We need the closed tail of a soft, swallowed capsule, 50 a year. It houses a magnet and a radio, and holds four links. Datum: the open end face, z towards the tail; angles anticlockwise seen from the tail.

- Cup: 9.6 mm outside, with a spigot 8.35 mm across that enters 0.8 mm.
- Radio board: 8.3 mm across, z 1.9 to 2.3. A coil stands behind it up to z 5.15.
- Magnet: 8 mm across, z 5.5 to 9.5. It pulls with up to 1.5 N.
- Link tabs at 60°, 150°, 240° and 330°: 6 mm wide, z 2.6 to 7.1, bonded faces 5 mm from the axis. Keys are 2 mm wide, 0.25 mm high, z 2.6 to 5.6.
- Three sensor leads, 1.27 mm apart, go out at 0°, up to z 1.9, and end in solder beads.
- A flex strip 2.2 mm wide enters at 150°, between z 0.8 and 1.9.

Everything goes in from the open end. Magnet and cup are glued in; the board's front, the leads and the strip are potted. The tail rests on the stomach's lining and may reach z 12.

Since everything enters from one end, the head is a blind cylinder, 9.6 mm across and 10.1 mm long. It is moulded in TPU of 65 Shore A. The tail is 0.6 mm thick, and a 1 mm radius rounds it towards the lining. That leaves 0.53 mm of wall outside the corner of the magnet's pocket, the thinnest spot of the head.

The bore is 8.4 mm for spigot and board. It then steps down to 8.2 mm and narrows to 8.1 mm at the magnet's floor, with 0.5° of draft for the core. The step overlaps the board by only about 0.04 mm a side, so the potting has to hold it.

Four flat pads, 10 mm across and 6 mm wide, stand out of the cylinder. Their keyways are 2.1 mm wide and 0.3 mm deep, and end at z 5.6, where the keys stop. At least 0.58 mm of wall stays behind them.

Leads and strip are soldered before the board goes in. So their ways are open notches in the rim, 5 and 2.4 mm wide and 1.9 mm deep, and nothing has to be threaded.

CAD program (CadQuery, mm):

```python
"""Rear head. Cylinder with four link pads and a closed tail; magnet, radio and sensor go in from the cup's end.
Here z = 0 is the cup's rim, 2.4 mm before the open end face, and the sensor's leads go out along +y:
take 2.4 mm off the solid's z and 90° off its angles to get the brief's. PAD_START, CAMERA_Z, HOLDER_Z and NOSE_Z
run from the capsule's waist instead, and LINK_ANGLES and STRIP_ANGLE are the front head's."""

import math
import cadquery as cq

LENGTH = 33
SKIN = 0.6  # wall of the soft heads and the drug chamber
LEAD_IN = 0.2  # at the mouth of each seat
PLAY = 0.1  # of a seat in a soft moulding, on the diameter or width
DRAFT = 0.5  # of the deep bores
LINK_COUNT = 4
LINK_TURN = 45  # the capsule lies on two links
LINK_LENGTH, LINK_WIDTH = 25, 6
PAD_ACROSS = 10
TAB_LENGTH = 4.5
KEY_LENGTH, KEY_WIDTH, KEY_HEIGHT = 3, 2, 0.25  # under each tab; the magnets' pull holds it against the end of its keyway
PAD_START = LINK_LENGTH / 2 - TAB_LENGTH
LINK_ANGLES = [LINK_TURN + k * 360 / LINK_COUNT for k in range(LINK_COUNT)]
MAGNET_D = 8
MAGNET_LENGTH = 4
BIAS_THICK = 0.8
STRIP_WIDTH = 2.2
STRIP_ANGLE = LINK_ANGLES[-1]
CAMERA_Z = 13.4
STRIP_WAY_WIDTH = STRIP_WIDTH + 2 * PLAY
BORE_D = MAGNET_D + PLAY
CAMERA_BOARD_THICK = 0.8
BARREL_HEIGHT = 3.3
HOLDER_Z = CAMERA_Z + CAMERA_BOARD_THICK
NOSE_Z = HOLDER_Z + BARREL_HEIGHT
CUP_GAP = 3
REAR_D, TAIL_R = 9.6, 1
REAR_LENGTH = LENGTH - NOSE_Z - CUP_GAP
REAR_PAD_Z = PAD_START - CUP_GAP
REAR_BORE_D = REAR_D - 2 * SKIN
REAR_MAGNET_Z = REAR_LENGTH - SKIN - MAGNET_LENGTH
CUP_LENGTH = 2.4
CUP_DEPTH = 1
CUP_FLOOR_THICK = 1
SENSOR_TURN, LEAD_NOTCH_WIDTH = 15, 5
REAR_STRIP_ANGLE = 180 + SENSOR_TURN - STRIP_ANGLE
HALL_THICK = 1.5
BIAS_Z = CUP_DEPTH + CUP_FLOOR_THICK  # the reversed bias magnet lies on the sensor, and outweighs the rear magnet's field there
HALL_Z = BIAS_Z + BIAS_THICK
RADIO_Z = HALL_Z + HALL_THICK
RADIO_THICK = 0.4


def taper(length):
    return length * math.tan(math.radians(DRAFT))


def keyway_sections(turn):
    """One keyway in each of a head's four pads"""
    return (
        cq.Workplane("XY")
        .polarArray(PAD_ACROSS / 2, turn, 360, LINK_COUNT)
        .rect(2 * KEY_HEIGHT + PLAY, KEY_WIDTH + PLAY)
    )


def notch_sections():
    """The notches in the rear head's rim: on top for the sensor's leads, below for the strip."""
    sections = cq.Sketch()
    for angle, width in ((90, LEAD_NOTCH_WIDTH), (REAR_STRIP_ANGLE, STRIP_WAY_WIDTH)):
        place = cq.Location((0, 0, 0), (0, 0, 1), angle) * cq.Location((REAR_D / 2, 0, 0))
        sections = sections.push([place]).rect(REAR_D, width).reset()
    return sections


head = (
    cq.Workplane("XY", origin=(0, 0, CUP_LENGTH))
    .circle(REAR_D / 2)
    .extrude(REAR_LENGTH - CUP_LENGTH)
    .faces(">Z")
    .edges()
    .fillet(TAIL_R)
)

turn = LINK_TURN + SENSOR_TURN
pad_section = cq.Sketch().rect(PAD_ACROSS, LINK_WIDTH, turn).rect(LINK_WIDTH, PAD_ACROSS, turn)
pads = cq.Workplane("XY", origin=(0, 0, REAR_PAD_Z)).placeSketch(pad_section).extrude(TAB_LENGTH)
keyways = keyway_sections(turn).extrude(KEY_LENGTH).translate((0, 0, REAR_PAD_Z))
head = head.union(pads).cut(keyways)

# Bore for the cup's spigot and the radio board, and the magnet's pocket
bore, step, floor = REAR_BORE_D / 2, RADIO_Z + RADIO_THICK, REAR_MAGNET_Z + MAGNET_LENGTH
pocket = (
    cq.Workplane("XZ")
    .polyline([
        (0, CUP_LENGTH),
        (bore, CUP_LENGTH),
        (bore, step),
        (BORE_D / 2 + taper(floor - step), step + LEAD_IN),
        (BORE_D / 2, floor),
        (0, floor),
    ])
    .close()
    .revolve(360, (0, 0), (0, 1))
)
notches = cq.Workplane("XY").placeSketch(notch_sections()).extrude(RADIO_Z)

result = head.cut(pocket).cut(notches)
```
